To tension a short belt, a servo must slide in its housing and then stay put. This part sits between the two.

Datum: motor axis at the motor's flange face; y across, z up, depth into the housing.

- Motor: pilot 50 mm in diameter and 3 mm high; four 5.5 mm holes on a 70 mm circle, on the diagonals, in a 7.5 mm flange.
- Housing pocket: 68.2 mm in y, 72 mm in z, 11 mm deep, corners R6. Its 4 mm floor has vertical slots for M4 screws from the belt side, at y ±29, z ±15, with 6 mm of travel.
- Pulley: 30 mm across. It is already on the shaft when this part goes on.
- A 2.5 mm key must reach the pulley from either side along y, at depth 8.5, z −9.

The belt pulls with 300 N along z; motor torque peaks at 3.8 N m. Travel needed: 3 mm each way. Number a year: 500.

The pocket does the guiding, so the plate fills its width and leaves its height free: 68 mm wide, with 0.1 mm of play each side, and 66 mm high, which gives 3 mm of travel each way. Its corners have the pocket's 6 mm radius. At 11 mm thick it ends flush with the pocket's mouth.

It is milled from 6061-T6. A recess 50 mm in diameter and 3.5 mm deep centres the motor, and the 3 mm pilot cannot bottom in it. Recess and threads are cut in one set-up, so the screws line up with the motor.

Four M5 threads take the motor's screws. Four M4 threads at y ±29, z ±15 take the clamp screws. All go right through, but the pocket's floor lies behind the M5 threads and the motor's flange partly covers the M4 ones, so a screw that is too long still bottoms. M5 x 16 motor screws end 2.5 mm short of the floor; M4 x 12 clamp screws on 0.8 mm washers end 3.8 mm short of the flange. A 38 mm hole passes over the pulley with 4 mm around it. From each side edge a 3.3 mm hole runs in to the pulley for the key.

The part in build123d (millimetres):

```python
"""Motor plate."""

import math
from dataclasses import dataclass
from build123d import *

RIGHT = (1, 0, 0)
HANGS = (Align.CENTER, Align.CENTER, Align.MAX)
PITCH = {3: 0.5, 4: 0.7, 5: 0.8, 6: 1}


@dataclass
class Holes:
    """Like holes in the face that looks along `way`. A blind thread's core goes three pitches deeper, or on as a passage."""
    way: tuple
    at: list
    d: float
    depth: float
    kind: str = "drill"  # or tap, ream
    blind: bool = False
    bore: tuple = (0, 0)  # counterbore: diameter, depth
    sink: float = 0
    passage: float = 0  # depth from the face


def pm(half, middle=0):
    return [middle - half, middle + half]


def grid(*axes):
    xs, ys, zs = (a if isinstance(a, list) else [a] for a in axes)
    return [(x, y, z) for x in xs for y in ys for z in zs]


HOUSING_X = 36
OVAL_X = -44.5
OVAL_DROP = 9
MOTOR_PLATE = (68, 66, 11)
MOTOR_PLATE_R = 6
PULLEY_HOLE = 38
PILOT_D = 50
PILOT_RECESS = 3.5
MOTOR_FLANGE_T = 7.5
MOTOR_BOLT = 70 / 2 / math.sqrt(2)
MOTOR_BOLTS = Holes(RIGHT, grid(MOTOR_FLANGE_T, pm(MOTOR_BOLT), pm(MOTOR_BOLT)), 5.5, MOTOR_FLANGE_T)
SLOT_TAPS = Holes(RIGHT, grid(0, pm(29), pm(15)), 4, MOTOR_PLATE[2], "tap")
MOTOR_PLATE_HOLES = [SLOT_TAPS, Holes(RIGHT, [(0, y, z) for _, y, z in MOTOR_BOLTS.at], 5, MOTOR_PLATE[2], "tap"),
                     *[Holes((0, s, 0), grid(OVAL_X + HOUSING_X, s * MOTOR_PLATE[0] / 2, -OVAL_DROP), 3.3, 19) for s in pm(1)]]  # way for the key


def drill(*groups):
    for h in groups:
        with Locations(*[Plane(p, z_dir=h.way) for p in h.at]):
            Cylinder(h.d / 2, h.depth, align=HANGS, mode=Mode.SUBTRACT)
            if h.blind:
                core, more = {"tap": (h.d - PITCH.get(h.d, 0), 3 * PITCH.get(h.d, 0)), "ream": (h.d - 0.2, 1), "drill": (h.d, 0)}[h.kind]
                deep = h.passage or h.depth + more
                Cylinder(core / 2, deep, align=HANGS, mode=Mode.SUBTRACT)
                with Locations((0, 0, -deep)):
                    Cone(0, core / 2, 0.3 * core, align=HANGS, mode=Mode.SUBTRACT)
            if h.bore[0]:
                Cylinder(h.bore[0] / 2, h.bore[1], align=HANGS, mode=Mode.SUBTRACT)
            if h.sink:
                Cone(h.d / 2, h.sink - h.d / 2, h.sink - h.d, mode=Mode.SUBTRACT)


def rod(d, z0, z1, mode=Mode.ADD):
    with Locations((0, 0, (z0 + z1) / 2)):
        Cylinder(d / 2, abs(z1 - z0), mode=mode)


with BuildPart() as plate:
    with BuildSketch(Plane.YZ):
        RectangleRounded(*MOTOR_PLATE[:2], MOTOR_PLATE_R)
        Circle(PULLEY_HOLE / 2, mode=Mode.SUBTRACT)
    extrude(amount=-MOTOR_PLATE[2])
    with Locations(Plane.YZ):
        rod(PILOT_D, -PILOT_RECESS, 0, Mode.SUBTRACT)  # recess for the motor's pilot
    drill(*MOTOR_PLATE_HOLES)

result = plate.part
```
